An exoskeleton's foot plate needs something between it and the clinic floor.

The plate, with x forward from under the ankle:
- Flat from x = −79 to 126 mm, then rolled up by 25°. Its underside has a radius of 43.4 mm there.
- 116 mm wide, with upright rims at the ball whose outer faces are 126 mm apart, and an upright tab at the heel whose outer face is at x = −82 mm.
- Screw heads on its underside are flush.

What it must do:
- Grip smooth, wet-wiped floors and leave no marks.
- Keep metal edges off the floor and off the other foot.
- Carry 1,100 N under the ball while the wearer rolls forward.
- Stay within 135 mm of width, because the feet pass close to each other.

200 a year, the same piece for left and right.

Grip and soft edges point to rubber, in a non-marking grade, since common black sheet can leave streaks. One thickness is enough, so it is cut from 5 mm sheet and bent up against the plate's toe as it is glued on. No mould is needed.

Under a smooth sole, water has up to 63 mm to go to the nearest side. On a wet floor it can't get out in time, and the foot may slide. So 23 grooves run across the whole sole and its bent toe, 3 mm wide, 2 mm deep and 12 mm from middle to middle, open at both sides. Between them the water has only about 4.5 mm to go. Sheet that is sold with such a pattern, 5 mm thick in all, will do, cut so that the grooves run across the foot.

Cut flat, the outline is 290 × 126 mm with ends rounded to 47 mm. It reaches 5 mm past the plate's edge at the sides, 3 mm at the bent toe and 2 mm past the heel tab, and comes level with the outer faces of the rims at the ball, so no edge of the plate stands out beyond the rubber. Being symmetrical, it fits both feet.

The bend starts at x = 126 mm, as the plate's does, with an inside radius of 43.4 mm and the same 25°. The two faces then meet all the way for the glue. The tip ends about 30 mm above the floor, and the wearer rolls over the curve instead of tripping on an edge.

The model, in build123d:

```python
"""Tread."""

from collections import namedtuple
from math import radians
from build123d import *

SHEET = 3.42
HEEL = -84
BALL = 126
TOE = 206
SOLE_W = 126
TREAD_T = 5
TOE_ANGLE = 25
TOE_R = 40
GROOVE_W = 3
GROOVE_DEPTH = 2
GROOVE_PITCH = 12


def outline(*corners):
    """A polygon. A corner is (x, y) or (x, y, radius)."""
    with BuildSketch() as shape:
        Polygon(*[c[:2] for c in corners], align=None)
        for x, y, radius in [c for c in corners if c[2:]]:
            fillet(shape.vertices().sort_by_distance((x, y, 0))[0], radius)
    return shape.sketch


Bend = namedtuple("Bend", "x y heading width angle radius k flare", defaults=[0.5])
Blank = namedtuple("Blank", "outline thickness bends", defaults=[()])


def allowance(bend, thickness):
    return radians(bend.angle) * (bend.radius + bend.k * thickness)


def fold(blank):
    """Extrudes a sheet blank and bends its flanges up."""
    t = blank.thickness
    flat = extrude(blank.outline, t, dir=(0, 0, 1))
    for bend in blank.bends:
        root, used = Plane(Pos(bend.x, bend.y) * Rot(0, 0, bend.heading)), allowance(bend, t)
        beyond = Solid.make_box(500, bend.width + 2 * bend.flare, t + 2, Plane((0, -bend.width / 2 - bend.flare, -1))).moved(root.location)
        flange = (flat & beyond.translate(root.x_dir * used)).solid().translate(-root.x_dir * used)
        axis = Axis(root.origin + Vector(0, 0, t + bend.radius), -root.y_dir)
        edge = Face.make_rect(bend.width, t, Plane(root.origin + Vector(0, 0, t / 2), root.y_dir, root.x_dir))
        add(beyond, mode=Mode.SUBTRACT)
        revolve(edge, axis, bend.angle)
        add(flange.rotate(axis, bend.angle))


def toe_bend(width, radius):
    return Bend(BALL, 0, 0, width, TOE_ANGLE, radius, 0.5)


def footprint(inset):
    half = SOLE_W / 2 - inset
    return outline((HEEL + inset, -half, half - 16), (TOE - inset, -half, half - 16),
                   (TOE - inset, half, half - 16), (HEEL + inset, half, half - 16))


def tread_blank():
    return Blank(footprint(0), TREAD_T, [toe_bend(SOLE_W, TOE_R + SHEET)])


def under_sole(x):
    """A place on the underside, which follows the toe's bend. X counts along the flat blank."""
    bend = toe_bend(SOLE_W, TOE_R + SHEET)
    used, outside = allowance(bend, TREAD_T), bend.radius + TREAD_T
    bent = min(max(x - BALL, 0), used)
    return Pos(BALL, 0, outside) * Rot(0, -TOE_ANGLE * bent / used, 0) * Pos(x - bent - BALL, 0, -outside)


with BuildPart() as tread:
    fold(tread_blank())
    # Grooves that let water out at both sides
    with Locations(*[under_sole(x) for x in range(HEEL + GROOVE_PITCH, TOE - GROOVE_PITCH, GROOVE_PITCH)]):
        Box(GROOVE_W, SOLE_W + 2, 2 * GROOVE_DEPTH, mode=Mode.SUBTRACT)

result = tread.part
```
